- Swings a finger of a robot's gripper. One link lies on each side of the finger, 800 a year in all.
- Datum: pivot pin in the gripper's body. The finger's pin is 31 mm away; the pin that a sliding nut drives is 6.5 mm away, 102 degrees round from the finger's.
- All pins are 2.5 mm. They turn in the body and the finger, and slide in the nut's slot.
- Room across: 2.3 mm between the finger and the body's wall.
- Beside it, in the same plane and on the side away from the nut, a parallel link of 4.4 mm width comes as near as 4.75 mm, centre line to centre line.
- On the nut's side, in the same plane too, stands the leg of a fixed stirrup, its face 9 mm from the datum. The short arm's end swings past it.
- Swing: 56 degrees.
- Worst load for one link: 175 N from the nut's pin, square to the short arm, and 210 N of pull along the long arm.
- Open to splashes.

Three neighbours fix the section. The parallel link allows a half-width of 2.55 mm, so the arms are 4.4 mm wide and 0.35 mm stays free when the fingers shut. The short arm's end then reaches 8.7 mm from the pivot, and passes the stirrup's leg with 0.3 mm to spare. Across, 2 mm of plate leaves 0.3 mm for running clearance.

That is a small section for its load. At the pivot's eye the 175 N on 6.5 mm bends the plate with 1.14 N m. With the 2.5 mm hole taken off, the section modulus is 5.3 mm³, which gives 216 MPa; 210 N on 3.8 mm² adds 55. S235 mild steel would yield, so I take 42CrMo4, bought quenched and tempered.

The outline is cut by laser, and the three eyes are reamed to 2.48 mm. The pins are pressed in and turn with the link, so the wear falls on the longer bearings in finger and body. A 5 mm fillet fills the corner between the two arms. Tumbling and nickel plating come before the reaming: 5 µm of nickel would take 0.01 mm off each eye, and tighten the press by half.

The part in CadQuery (millimetres):

```python
"""Crank link."""

import math
import cadquery as cq

GRIP = 0.02  # off the hole for a pin that is driven in


def polar(r, angle, centre=(0, 0)):
    return centre[0] + r * math.cos(math.radians(angle)), centre[1] + r * math.sin(math.radians(angle))


LINK_L = 31
LINK_W = 4.4
LINK_T = 2
LINK_OPEN = 36
PIN_D = 2.5
CRANK, CRANK_OPEN, CRANK_FILLET = 6.5, 138, 5  # the crank stands nearly square to the screw as the fingers shut

CRANK_ANGLE = CRANK_OPEN - LINK_OPEN
CRANK_PIN = polar(CRANK, CRANK_ANGLE)

r = LINK_W / 2
corner = polar(r / math.sin(math.radians(CRANK_ANGLE / 2)), CRANK_ANGLE / 2)  # between the link and the crank

result = (
    cq.Workplane("XY")
    .moveTo(0, -r)
    .lineTo(LINK_L, -r)
    .threePointArc((LINK_L + r, 0), (LINK_L, r))
    .lineTo(*corner)
    .lineTo(*polar(r, CRANK_ANGLE - 90, CRANK_PIN))
    .threePointArc(polar(r, CRANK_ANGLE, CRANK_PIN), polar(r, CRANK_ANGLE + 90, CRANK_PIN))
    .lineTo(*polar(r, CRANK_ANGLE + 90))
    .threePointArc(polar(r, (CRANK_ANGLE + 90 + 270) / 2), (0, -r))
    .close()
    .extrude(LINK_T)
    .edges(cq.selectors.NearestToPointSelector((corner[0], corner[1], LINK_T / 2)))
    .fillet(CRANK_FILLET)
    .faces(">Z")
    .workplane(origin=(0, 0, LINK_T))
    .pushPoints([(0, 0), (LINK_L, 0), CRANK_PIN])
    .hole(PIN_D - GRIP)
)
```
